- Closes the upper end of a welded IP66 terminal box and carries one cable entry.
- The box is a folded channel, 90 mm wide inside, with an inside bend radius of 2 mm. Datum: the middle of its floor's outer face. The floor's inner face is at 2 mm and the walls end at 68 mm, where a flat rim is welded on.
- Entry: M20 x 1.5, centred 24 mm left of the middle and 26 mm above the datum. Its 11 mm neck must pass a 1.5 mm bonded seal, this part, a 1 mm serrated washer and a 4 mm lock nut. The seal is 28 mm across, the washer 30 mm.
- Pull on the 9 mm lead through the entry: 180 N.
- Salt air; the earth path runs through the entry's metal.
- Quantity: 1,000 a year.

This is a flat plate that has to weld tight on all sides and give a seal a true seat. It is 316, like the box, and laser cut in one go.

It measures 90 x 66 mm, so it drops between the walls, from the floor up to the rim. The two lower corners are rounded by 2 mm to follow the box's bends; square corners would stand on them and leave gaps to fill.

The entry's stack allows up to 4.5 mm of plate. At 2 mm the thread still stands 2.5 mm past the lock nut. Taken as a beam 66 mm long, with the hole cut out of its width, the plate sees 180 x 66 / 4 = 2,970 N·mm over 46 mm³, about 64 MPa, and the welded edges help.

The hole is 20.3 mm: close enough to centre the thread's shank under the seal.

CAD program (OpenSCAD, mm):

```openscad
// Box top.

$fn = 96;

BOX_W = 94;
BOX_D = 68;
BOX_T = 2;
ENTRY_X = 24;
ENTRY_Y = 26;
ENTRY_PLAY = 0.3;
M20 = 20;
entries = [[-ENTRY_X, M20]];

module outline() {
    width = BOX_W - 2 * BOX_T;
    difference() {
        hull() {
            for (side = [-1, 1])
                translate([side * (width / 2 - BOX_T), 2 * BOX_T])
                    circle(r = BOX_T);
            translate([-width / 2, BOX_D - BOX_T])
                square([width, BOX_T]);
        }
        for (entry = entries)
            translate([entry[0], ENTRY_Y])
                circle(d = entry[1] + ENTRY_PLAY);
    }
}

linear_extrude(height = BOX_T)
    outline();
```
